We need a cross member at the rear left of the mower's hood cage, to hold the outer rail against branches.

In mm, x from the machine's centre (left negative), y rearward, z up: the inner rail passes (−279, 430, 660) and runs almost straight back. The outer rail passes (−492, 444, 567), along the direction (77, 512, −38). Both are round, 32 mm.

On the way it crosses the hood's side at x = −306 to −312. The opening there runs from z = 630, the top of the side panel, to z = 676, under the roof sheet. It must not rub on either when the machine shakes.

A branch can push the outer end with 500 N in any direction. Outdoors all year. One per machine, 150 machines a year.

A straight bar between the rails would slope through the opening and pass the side panel's top with under 1 mm to spare. So the bar first runs level from the inner rail to x = −352, then turns down about 34° to the outer rail. Level, it clears the panel by about 16 mm and the roof by 2.

It is one tube, S235, 28 × 2 mm, bent once at 64 mm radius. The outer leg meets its rail squarely, as the inner leg does, so both ends get the same plain 32 mm cope and sit closely for welding.

Even if the inner joint took all of the 500 N alone, over 242 mm of bar, the moment would be 121 N m. With a section modulus of 990 mm³ that is 122 MPa, about half the yield.

The part in CadQuery (millimetres):

```python
"""Left rear bar."""

import math
import cadquery as cq

WALL_X = 310
WALL_T = 3
PANEL_Y, PANEL_Z, PANEL_LEAN, PANEL_L, PANEL_HALF, PANEL_FOLD, SKIN = -590, 360, 38, 356, 174, 15, 2
RAIL_D, RAIL_WALL, RAIL_BEND, RAIL_SUNK = 32, 2, 64, 10
RAIL_ELBOW = (306, 262)
SHOULDER_X = 555
SHOULDER_Z = 598
RAIL_TAIL = (478, 540, 560)
LEG_Y = 620
FOOT_OFF = 28
BROW_X, ROOF_Y, ROOF_Z, ROOF_FALL = 185, -120, 672, 1.2
TOP_RAIL_X = WALL_X - WALL_T - FOOT_OFF
REAR_BAR_D, REAR_BAR_Y, REAR_BAR_KNEE = 28, 430, 352


def sin(degrees):
    return math.sin(math.radians(degrees))


def cos(degrees):
    return math.cos(math.radians(degrees))


def tan(degrees):
    return math.tan(math.radians(degrees))


def bent_tube(corners, diameter, wall, radius):
    edges, tip = [], corners[0]
    for a, b, c in zip(corners, corners[1:], corners[2:]):
        into, out = (b - a).normalized(), (c - b).normalized()
        cut = radius * math.tan(into.getAngle(out) / 2)
        edges += [
            cq.Edge.makeLine(tip, b - into * cut),
            cq.Edge.makeTangentArc(b - into * cut, into, b + out * cut),
        ]
        tip = b + out * cut
    path = cq.Wire.assembleEdges([*edges, cq.Edge.makeLine(tip, corners[-1])])
    start = cq.Plane(origin=corners[0], normal=corners[1] - corners[0])
    return cq.Workplane(start).circle(diameter / 2).circle(diameter / 2 - wall).sweep(path)


def between(a, b, share):
    return a + (b - a) * share


PANEL = cq.Plane(origin=(0, PANEL_Y, PANEL_Z), xDir=(1, 0, 0), normal=(0, -cos(PANEL_LEAN), sin(PANEL_LEAN)))
# The wing is folded back about an axis 2 * SKIN below the panel's face; its y leads away from the panel
WING = cq.Plane(
    origin=PANEL.toWorldCoords((PANEL_HALF + 2 * SKIN * sin(PANEL_FOLD), 0, 2 * SKIN * (cos(PANEL_FOLD) - 1))),
    xDir=PANEL.yDir * -1,
    normal=PANEL.xDir * sin(PANEL_FOLD) + PANEL.zDir * cos(PANEL_FOLD),
)


def on_wing(out, up, deep=0):
    return WING.toWorldCoords((-up, out, -deep))


BROW_SUNK, BROW_UP = 15.3, 9
BROW = PANEL.toWorldCoords((BROW_X, PANEL_L + BROW_UP, -BROW_SUNK))
CROWN = cq.Vector(TOP_RAIL_X, ROOF_Y, ROOF_Z)
NAPE = cq.Vector(TOP_RAIL_X, LEG_Y, ROOF_Z - (LEG_Y - ROOF_Y) * tan(ROOF_FALL))
ELBOW = on_wing(*RAIL_ELBOW, RAIL_SUNK)
BAR_NORMAL = (CROWN - BROW).cross(ELBOW - BROW).normalized()  # CORNER lies in the plane of BROW, CROWN and ELBOW
CORNER = cq.Vector(
    SHOULDER_X,
    ELBOW.y - BAR_NORMAL.dot(cq.Vector(SHOULDER_X, ELBOW.y, SHOULDER_Z) - ELBOW) / BAR_NORMAL.y,
    SHOULDER_Z,
)
TAIL = cq.Vector(*RAIL_TAIL)
REAR_BAR_START = between(CROWN, NAPE, (REAR_BAR_Y - ROOF_Y) / (LEG_Y - ROOF_Y))
REAR_BAR_BEND = cq.Vector(REAR_BAR_KNEE, REAR_BAR_Y, REAR_BAR_START.z)
RAIL_WAY = (TAIL - CORNER).normalized()
REAR_BAR = [
    REAR_BAR_START,
    REAR_BAR_BEND,
    CORNER + RAIL_WAY * (REAR_BAR_BEND - CORNER).dot(RAIL_WAY),
]  # square to both rails
REAR_BAR_COPES = [(REAR_BAR[0], (NAPE - CROWN).normalized()), (REAR_BAR[2], RAIL_WAY)]


def make_right_rear_bar():
    bar = bent_tube(REAR_BAR, REAR_BAR_D, RAIL_WALL, RAIL_BEND)
    for point, way in REAR_BAR_COPES:
        rail = cq.Workplane(cq.Plane(origin=point, normal=way)).circle(RAIL_D / 2).extrude(2 * RAIL_D, both=True)
        bar = bar.cut(rail)
    return bar


result = make_right_rear_bar().mirror("YZ")
```
